Each pneumatic clamp of a block gripper needs a spacer between its top and the slotted beam above, so that air fittings find room. Measured from the clamp's centre, two M8 screws at y = ±45 mm pass up through clamp and spacer into the beam's slots; three fittings at y = 0 and ±10 mm stand 11 mm high and are 9 mm wide, and their tubes run on along x to the next clamp, 175 mm away. The clamp's top measures 76 × 108 mm and the beam is 135 mm wide; the spacer takes the screws' clamping force and about 200 N of hanging load, and must be light. The maker needs 1,200 a year.

The fittings set the height. A channel 12 mm deep and 32 mm wide clears them by 1 mm above and 1.5 mm at each side, and runs right through along x for the tubes. With a 3 mm web over it the spacer is 15 mm thick.

It measures 86 × 112 mm, slightly more than the clamp's top, so the clamp bears on it up to its edges. The screws pass through 9 mm holes in solid lands 18 mm wide, which carry their clamping force straight to the beam.

Elsewhere the metal does little. Four windows of 26 × 30 mm save 45 cm³, or 0.12 kg a piece, and 0.17 kg remains.

I saw it from 6061-T6 flat bar, mill channel and windows, and anodise it. The windows' 6 mm corners allow a stout cutter, which keeps milling short at 1,200 a year.

The part in build123d (millimetres):

```python
"""Clamp mount, drawn upside down: the face at z = 0 lies on the beam, and the channel opens toward the clamp. x and y start at the clamp's centre."""

import math
from collections import namedtuple
from functools import cache
from build123d import *

CLEAR = {3: 3.4, 4: 4.5, 5: 5.5, 6: 6.6, 8: 9, 10: 11, 12: 13.5, 16: 17.5}
SINK = {4: 8, 5: 10, 6: 11, 8: 15, 10: 18, 12: 20, 16: 26}
PROFILE = 45
MOUNT_W, MOUNT_L, MOUNT_T, MOUNT_WAY = 86, 112, 15, (32, 12)
MOUNT_WINDOW, MOUNT_WINDOW_AT, MOUNT_WINDOW_R = (26, 30), (22, 36), 6  # four lighten it
FLIP = Rot(180, 0, 0)
Holes = namedtuple("Holes", "places d depth tap pitch thread sink sink_depth cone ream", defaults=(0, 0, 0, 0, 0, 0, False))
POINT = 0.5 / math.tan(math.radians(59))  # a drill's point, per mm of diameter


def spots(points, z=0, down=False):
    return [Pos(x, y, z) * (FLIP if down else Pos()) for x, y in points]


def corners(x, y):
    return [(-x, -y), (x, -y), (x, y), (-x, y)]


def clearance(places, m, depth, sunk=0):
    return Holes(places, CLEAR[m], depth + 1, sink=SINK[m] if sunk else 0, sink_depth=sunk)


def drilled(holes):
    """The room that a table of holes takes."""
    out = []
    for h in holes:
        r = h.d / 2
        if h.tap:
            mouth = [(h.tap / 2, 0), (h.tap / 2, -h.thread), (r, -h.thread)]
        elif h.cone:
            mouth = [(h.cone / 2, 0), (r, r - h.cone / 2)]
        else:
            mouth = [(r, 0)]
        if h.sink:
            mouth = [(h.sink / 2, 0), (h.sink / 2, -h.sink_depth), *((x, z - h.sink_depth if z == 0 else z) for x, z in mouth)]
        tool = revolved([(0, 0), *mouth, (r, -h.depth), (0, -h.depth - POINT * h.d)])
        out += [tool.solid().moved(p) for p in h.places]
    return out


def revolved(points):
    with BuildPart() as part:
        with BuildSketch(Plane.XZ):
            with BuildLine():
                Polyline(*points, close=True)
            make_face()
        revolve(axis=Axis.Z)
    return part.part


CLAMP_SPOTS = [(0, -PROFILE), (0, PROFILE)]
MOUNT_HOLES = [clearance(spots(CLAMP_SPOTS, MOUNT_T), 8, MOUNT_T)]


@cache
def make_clamp_mount():
    with BuildPart() as mount:
        Box(MOUNT_W, MOUNT_L, MOUNT_T, align=(Align.CENTER, Align.CENTER, Align.MIN))
        with Locations((0, 0, MOUNT_T)):  # way for the three air lines
            Box(MOUNT_W, *MOUNT_WAY, align=(Align.CENTER, Align.CENTER, Align.MAX), mode=Mode.SUBTRACT)
        with BuildSketch():
            with Locations(*corners(*MOUNT_WINDOW_AT)):
                RectangleRounded(*MOUNT_WINDOW, MOUNT_WINDOW_R)
        extrude(amount=MOUNT_T, mode=Mode.SUBTRACT)
        add(drilled(MOUNT_HOLES), mode=Mode.SUBTRACT)
    return mount.part


result = make_clamp_mount()
```
